Stacks of tinplate blanks, 0.19 mm thick and up to 6 kg, are lifted by eight fingers that swing shut round them. This part is the end of a finger that slips under the lowest blank and carries it. The finger's end face runs from x = -2 to 10 mm and is 22 mm wide, with two M4 threads at x = 4 mm, ±6 mm from its middle. A wear strip lies on the inner side; its tongue, 2.5 x 10 mm, comes down past the end face from x = -4.5 to -2 mm and must find room. When shut, the blanks' edge is at x = -5 mm, and the part should reach about 20 mm beyond it. A hard stop can put 30 N on the tip. Sharp sheet edges rub on it all day; 1,600 are needed yearly.

Sheet edges saw into anything soft, so this is a separate, replaceable plate of stainless 420, laser cut and then hardened.

It runs from x = 10 to -26 mm, which puts 21 mm under the blanks, nearly 16 of them flat. The width of 26 mm spreads the load a little beyond the finger. A slot of 2.9 x 11 mm lets the strip's tongue stand inside the plate, so the lowest blank finds no gap to slide into.

A load on the tip pulls the plate down from the finger, so it bends most at the screws. Beside the two 4.5 mm holes 17 mm of width remain, and 30 N at 30 mm gives about 51 MPa.

The tip's upper side is ground at 20° down to a 0.6 mm edge, so it slides under the stack instead of pushing it. It isn't brought to a knife edge, which would chip and cut. Tumbling takes off the burrs.

CAD program (OpenSCAD, mm):

```openscad
// Toe.

$fn = 96;
eps = 0.01;

CLEAR_4 = 4.5;
FINGER_EDGE = -2;
// toe and wear strip are hardened, and all that touches the blanks
TOE_T = 2.5;
TOE_W = 26;
TOE_HEEL = 10;
TOE_TIP = -26;
TOE_LAND = 0.6;
TOE_BEVEL = 20;
STRIP_TONGUE = 10;

run = (TOE_T - TOE_LAND) / tan(TOE_BEVEL);
rise = eps * tan(TOE_BEVEL);

module oblong(w, h, r, x = 0, y = 0) {
    translate([x, y])
        offset(r = r)
            square([w - 2 * r, h - 2 * r], center = true);
}

// Plain round holes in sheet and in bought parts.
module holes(places, d) {
    for (p = places)
        translate([p[0], p[1], -eps])
            cylinder(d = d, h = TOE_T + 2 * eps);
}

module bevel() {
    rotate([90, 0, 0])
        linear_extrude(height = 2 * TOE_W, center = true)
            polygon([
                [TOE_TIP - eps, TOE_LAND - rise],
                [TOE_TIP + run + eps, TOE_T + rise],
                [TOE_TIP - eps, TOE_T + rise]
            ]);
}

module toe() {
    difference() {
        linear_extrude(height = TOE_T)
            oblong(TOE_HEEL - TOE_TIP, TOE_W, 3, (TOE_HEEL + TOE_TIP) / 2);

        holes([for (y = [-6, 6]) [(FINGER_EDGE + TOE_HEEL) / 2, y]], CLEAR_4);

        translate([0, 0, -eps])
            linear_extrude(height = TOE_T + 2 * eps)
                oblong(TOE_T + 0.4, STRIP_TONGUE + 1, 0.3, FINGER_EDGE - TOE_T / 2);

        bevel();
    }
}

toe();
```
